Four of these a year close the back ends of a survey catamaran's hulls. Measure from the centre of the hull's cut end, x aft, z up.

The hull is PVC box section, 100 x 150 outside, corner radius 8, wall 2, filled with foam to the cut. Two grooves along the foam, 12 wide, must stay open: one 12 deep at the keel for water, one 6 deep at the deck for air. The joint must be watertight for good. A propeller duct passes below: its crown is at z −79.5, from x −12 to x 26. Behind the cut you may use 125 mm.

The boat carries its instruments forward and floats bow-down, so take roughly a quarter of a litre of buoyancy out of each stern, under water. The boat weighs 18 kg, and the waterline is about z −10 to 10.

Water that gets into the hull must leave at this end, through a bought screw drain with a 16 mm body and a 24 mm flange, which needs a flat seat. The bow can be lifted steeply to empty it.

The duct fixes the lap: under the hull there are only 4.5 mm. A 0.5 mm glue gap and a 2.5 mm wall use 3 and leave 1.5. The sleeve is 25 mm long and ends in a shoulder on which hull and foam stop. Its 90 x 140 mm opening leaves 9 mm of the lower groove free and 3 mm of the upper.

Behind it, flat sides taper from 106 x 156 to a transom 86 wide and 102 high, 110 mm from the cut. The keel rises 54 mm on the way. That wedge removes about ½ x 106 x 54 x 93 mm = 0.27 l.

The drain's 16.4 mm hole is 15 mm above the transom's lower edge, so the 24 mm flange clears the 4 mm edge radius by about half a millimetre. The sloping keel has a price: the floor inside rises 54 mm in 103, so the bow must be lifted past 28° before water runs to the drain. The drain's bore begins 9 mm above that floor, so lift to about 45°, where only some 10 ml stay behind.

Powder-printed PA12 gives this hollow shape without a mould, and paint seals it.

CAD program (build123d, mm):

```python
"""Stern cap."""

import math
from build123d import *

UP = (0, 0, 1)
AFT = (1, 0, 0)
STARBOARD = (0, 1, 0)
PRINT_PLAY = 0.2  # on each side of what goes into a printed piece
HULL_W = 100
HULL_R = 8
HULL_H = 150
CAP_L, CAP_LAP, CAP_WALL, GLUE_GAP = 135, 25, 2.5, 0.5  # bedded in polyurethane
CAP_W, CAP_H, CAP_R = (size + k * (GLUE_GAP + CAP_WALL) for size, k in ((HULL_W, 2), (HULL_H, 2), (HULL_R, 1)))
CAP_SHOULDER = 4
TRANSOM_W, TRANSOM_RISE = 86, 54  # rise of the keel, which trims the boat against the weight of the instruments forward
DRAIN_UP = 15
DRAIN_D = 16
DRAIN_Z = TRANSOM_RISE + DRAIN_UP - CAP_H / 2


def at(point, way=UP, across=None):
    """A place whose z points along way, and whose x along across."""
    return Location(Plane(origin=point, z_dir=way, x_dir=across))


def cap_sleeve():
    """The part of a cap that laps the hull, and the shoulder on which hull and foam stop."""
    with BuildPart() as sleeve:
        with BuildSketch(Plane.YZ.offset(-CAP_LAP)):
            RectangleRounded(CAP_W, CAP_H, CAP_R)
            RectangleRounded(HULL_W - 10, HULL_H - 10, 5, mode=Mode.SUBTRACT)
        extrude(amount=CAP_LAP + CAP_SHOULDER)
        with BuildSketch(Plane.YZ):
            RectangleRounded(HULL_W + 2 * GLUE_GAP, HULL_H + 2 * GLUE_GAP, HULL_R + GLUE_GAP)
        extrude(amount=-CAP_LAP, mode=Mode.SUBTRACT)
        chamfer(sleeve.faces().sort_by(Axis.X)[0].inner_wires()[0].edges(), 0.8)
    return sleeve.part


def cap_section(x, width, rise, rake=0, wall=0):
    lean = math.radians(rake)
    with BuildSketch(Plane((x, 0, rise / 2), STARBOARD, (math.cos(lean), 0, -math.sin(lean)))) as section:
        RectangleRounded(width - 2.4 * wall, (CAP_H - rise) / math.cos(lean) - 2 * wall, min(CAP_R, 0.45 * width) - 1.1 * wall)
    return section.sketch


transom = CAP_L - CAP_LAP
with BuildPart() as cap:
    loft([cap_section(CAP_SHOULDER, CAP_W, 0), cap_section(transom, TRANSOM_W, TRANSOM_RISE)], ruled=True)
    fillet(cap.faces().sort_by(Axis.X)[-1].edges(), 4)
    loft([cap_section(CAP_SHOULDER, CAP_W, 0, 0, CAP_WALL), cap_section(transom - 3, TRANSOM_W, TRANSOM_RISE, 0, CAP_WALL)], ruled=True, mode=Mode.SUBTRACT)
    add(cap_sleeve())
    with Locations(at((transom, 0, DRAIN_Z), AFT)):
        Hole(DRAIN_D / 2 + PRINT_PLAY, 10)

result = cap.part
```
